An underwater arm's elbow turns its forearm through this link, with 67 N m rated and 176 N m at peak. Take the elbow's axis as origin, x along the forearm and z from the hub's face out through the link. The output hub offers a 20 mm pilot and a 35 mm circle. On the circle are six M5 threads every 60° from 30°, and three 5 mm dowels at 0°, 120° and 180°, 6 mm proud. The forearm's root block, on the same side of the link as the hub, has three M6 threads at x = 80 mm and y = −70, −90 and −110 mm. The hub's face and the block's side lie in one plane. A second, undriven link supports the block's other side, but passes no torque. The part is washed by sea water and silt. Two are made a year.

Hub and block lie in one plane, so a flat plate does the job. I mill it 8 mm thick from 6061: a 44 mm radius round the hub, 30 mm round the block's screws, and straight tangents between them.

Two cross slots of 36 x 14 mm lighten it. At the outer one the plate is about 71 mm wide, and the peak torque gives 176,000 / 5,850 = 30 MPa, so the slots cost nothing that matters.

The M5 heads are sunk 4.5 mm, which leaves 3.5 mm under them. Their grip carries the rated torque. At peak the dowels take over: 176 / (3 × 0.0175) = 3.4 kN each, or 112 MPa on 6 mm of plate. For all three to share it, their holes are reamed to 5.02 mm and held within 0.02 mm of place. Three plain 6.6 mm holes take the block's screws. Alone these fall short: at about 8 kN a screw and a friction of 0.15, the outer two, 20 mm from the middle one, grip with 2 × 1.2 kN × 20 mm = 48 N m, against 67 N m rated and 176 N m at peak, so the plate would slip on the block by the play in its holes. Two 8 mm dowels between the screws, at x = 80 mm, y = −80 and −100 mm, stop that. Their holes are reamed to 7.99 mm through plate and block at once, and then opened to 8.02 mm in the plate, so that it still comes off. The block slides in between the two links, so the dowels, 18 mm long, are driven in last from outside, flush with the plate and 10 mm into the block. I ask the block's designer for these two holes, 11 mm deep. At peak these dowels carry 176 / 0.020 = 8.8 kN each, which is 175 MPa in shear and 138 MPa on 8 mm of plate.

The model, in build123d:

```python
"""Elbow driven cheek."""

import math
from types import SimpleNamespace as Sizes
from build123d import *

DOWEL_FIT = 0.01
DOWEL_PLAY = 0.02
LARGE = Sizes(
    name="Large", can=124, length=126, foot=68, foot_w=64, foot_l=70, foot_m=8, foot_pitch=44, port_z=88, land=65, pilot=30, out_m=6, out_pcd=52, nose_m=5, nose_pcd=110,
    out_n=8, dowel=Sizes(d=6, length=16, proud=8), nose_t=8, nose_grip=3,
    seal=(65, 85, 8), bearing=Sizes(d=60, od=90, w=13, pitch=74.2, roller=4.9, grams=(173, 127)), ball=("6800", 10, 19, 5),
    gear=Sizes(size=32, ratio=160, rated=137, peak=372, od=110, w=14, pcd=100, m=5, length=44, pd=81.28, boss=52, bore=26, boss_pcd=40, n=8, boss_m=8, p=6.2, hub=31.4, shaft=14, set=4, grams=(445, 178, 267)),
    motor=Sizes(od=85, stack=13, coils=5.5, gap=63, bore=51, rim=2.2, torque=1.4, grams=(164, 168, 120)), brake=Sizes(d=66, h=15, grip=10, pcd=56, torque=2, grams=(260, 30)))
MEDIUM = Sizes(
    name="Medium", can=100, length=116, foot=56, foot_w=56, foot_l=62, foot_m=6, foot_pitch=38, port_z=78, land=45, pilot=20, out_m=5, out_pcd=35, nose_m=4, nose_pcd=84,
    out_n=6, dowel=Sizes(d=5, length=12, proud=6), nose_t=10, nose_grip=4,
    seal=(45, 62, 8), bearing=Sizes(d=40, od=65, w=10, pitch=52, roller=3.8, grams=(93, 67)), ball=("688", 8, 16, 5),
    gear=Sizes(size=25, ratio=160, rated=67, peak=176, od=85, w=10, pcd=75, m=4, length=37, pd=63.5, boss=40, bore=20, boss_pcd=30, n=8, boss_m=6, p=5.2, hub=25.1, shaft=11, set=4, grams=(210, 84, 126)),
    motor=Sizes(od=60, stack=14, coils=4.5, gap=43, bore=33, rim=1.8, torque=0.68, grams=(95, 78, 69)), brake=Sizes(d=54, h=13, grip=10, pcd=46, torque=1, grams=(150, 18)))
SMALL = Sizes(
    name="Small", can=74, length=105, foot=47.5, foot_w=40, foot_l=52, foot_m=5, foot_pitch=26, port_z=66, land=30, pilot=10, out_m=4, out_pcd=22, nose_m=3, nose_pcd=62,
    out_n=4, dowel=Sizes(d=4, length=10, proud=4), nose_t=9, nose_grip=4,
    seal=(30, 47, 7), bearing=Sizes(d=25, od=41, w=8, pitch=32.7, roller=3, grams=(29, 21)), ball=("685", 5, 11, 5),
    gear=Sizes(size=17, ratio=120, rated=24, peak=54, od=60, w=6.5, pcd=54, m=3, length=32.5, pd=43.18, boss=27.2, bore=11, boss_pcd=19, n=6, boss_m=4, p=4.6, hub=18.8, shaft=8, set=3, grams=(75, 30, 45)),
    motor=Sizes(od=44, stack=14, coils=3.5, gap=31, bore=22, rim=1.5, torque=0.3, grams=(72, 25, 40)), brake=Sizes(d=46, h=10, grip=6, pcd=38, torque=0.4, grams=(85, 10)))
STAND_OFF = 1.5
PIVOT_D = 20
HOLDER_END = 6
NOSE_PILOT = 3
BORE_RELIEF = 0.5
JOURNAL_PLAY = 0.01  # the rotor's ground front journal slides into its pilot bearing, which lies in a blind bore of the hub
for j in (LARGE, MEDIUM, SMALL):
    j.half = j.length / 2 + STAND_OFF  # from the can's middle to each cheek
    j.bore = j.gear.od + BORE_RELIEF
    j.bearing_z = j.nose_t + NOSE_PILOT
    j.cup_z = j.bearing_z + j.bearing.w + 3.5
    j.spline_z = j.cup_z + j.gear.length - j.gear.w - j.gear.p
    j.holder_z = j.spline_z + j.gear.w
    j.rotor_z = j.holder_z + j.gear.p + 0.5
    j.wall_z = j.rotor_z + 2 + j.motor.stack + j.motor.coils + 1
    j.brake_z = j.wall_z + HOLDER_END
    j.encoder_z = j.brake_z + j.brake.h
    j.front_ball_z = j.bearing_z + j.bearing.w - 1.5 - j.ball[3]
    j.journal, j.journal_z = j.ball[1] - JOURNAL_PLAY, j.front_ball_z + j.ball[3] + 0.1
    j.dowel.tight, j.dowel.slip = j.dowel.d - DOWEL_FIT, j.dowel.d + DOWEL_PLAY
    j.cover_pcd = (j.can + j.gear.od) / 2
    j.flank = math.degrees(math.atan2(j.foot_w / 2, j.foot) + math.acos(j.can / 2 / math.hypot(j.foot, j.foot_w / 2)))
ELBOW_OFFSET = 90
ELBOW_CHEEK = Sizes(r=44, t=8, end_r=30, reach=80, block=24, web=54, pitch=20)
CLEAR = {2.5: 2.9, 3: 3.4, 4: 4.5, 5: 5.5, 6: 6.6, 8: 9, 10: 11}
COUNTERBORE = {3: 6, 4: 7.6, 5: 9.5, 6: 11, 8: 14}
UNDER = (Align.CENTER, Align.CENTER, Align.MAX)
CENTRE = [(0, 0)]


def polar(r, angle):
    return (r * math.cos(math.radians(angle)), r * math.sin(math.radians(angle)))


def circle_of(pcd, count, start=0):
    return [polar(pcd / 2, start + 360 * k / count) for k in range(count)]


def top(z):
    return Plane.XY.offset(z)


def drill(face, spots, d, depth):
    with Locations(face):
        with Locations(*spots):
            Cylinder(d / 2, depth, align=UNDER, mode=Mode.SUBTRACT)


def counterbore(face, spots, m, depth, sunk=None):
    drill(face, spots, CLEAR[m], depth)
    drill(face, spots, COUNTERBORE[m], sunk or m + 0.2)


def seat(face, spots, d, depth, lead=0.5):
    """A bore with a lead-in."""
    drill(face, spots, d, depth)
    with Locations(face):
        with Locations(*spots):
            Cone(d / 2, d / 2 + lead, lead, align=UNDER, mode=Mode.SUBTRACT)


def link_outline(r, end_r, end, z=0):
    """Two circles and their tangents."""
    length, way = math.hypot(*end), math.degrees(math.atan2(end[1], end[0]))
    spread = math.degrees(math.acos((r - end_r) / length))
    near, far = [polar(r, way + a) for a in (spread, 180, -spread)], [Vector(end) + polar(end_r, way + a) for a in (spread, 0, -spread)]
    with BuildSketch(top(z)) as shape:
        with BuildLine():
            ThreePointArc(*near)
            ThreePointArc(*far)
            Line(near[0], far[0])
            Line(near[2], far[2])
        make_face()
    return shape.sketch


def hub_screws(j):
    return circle_of(j.out_pcd, j.out_n, 180 / j.out_n)


def hub_dowels(j):
    """The screws' grip carries the rated torque. Three dowels between them carry the peak at 170 MPa or less, and fit the link one way only."""
    return [polar(j.out_pcd / 2, a) for a in (0, 360 / j.out_n * math.ceil(j.out_n / 4), 180)]


def cheek_pivot(j, t, driven):
    """The driven cheek is screwed to the hub, the other takes a bush."""
    if driven:
        drill(top(t), CENTRE, j.pilot, t)
        counterbore(top(t), hub_screws(j), j.out_m, t, t - 4 if j is LARGE else t - 3.5)
        drill(top(t), hub_dowels(j), j.dowel.slip, t)
    else:
        seat(top(t), CENTRE, PIVOT_D + 3, t)


ELBOW_BLOCK_SCREWS = [(ELBOW_CHEEK.reach, k * ELBOW_CHEEK.pitch - ELBOW_OFFSET) for k in (-1, 0, 1)]
BLOCK_DOWEL_D = 8  # two dowels between the block's screws carry the peak torque; their holes are reamed together with the block's
ELBOW_BLOCK_DOWELS = [(ELBOW_CHEEK.reach, s * ELBOW_CHEEK.pitch / 2 - ELBOW_OFFSET) for s in (-1, 1)]
driven = True

c = ELBOW_CHEEK
with BuildPart() as cheek:
    extrude(link_outline(c.r, c.end_r, (c.reach, -ELBOW_OFFSET)), c.t)
    cheek_pivot(MEDIUM, c.t, driven)
    with BuildSketch():
        with Locations(*[(k * c.reach, -k * ELBOW_OFFSET) for k in (0.4, 0.62)]):
            SlotOverall(36, 14, rotation=math.degrees(math.atan2(c.reach, ELBOW_OFFSET)))
    extrude(amount=c.t, mode=Mode.SUBTRACT)
    drill(top(c.t), ELBOW_BLOCK_SCREWS, CLEAR[6], c.t)
    drill(top(c.t), ELBOW_BLOCK_DOWELS, BLOCK_DOWEL_D + DOWEL_PLAY, c.t)

result = cheek.part
```
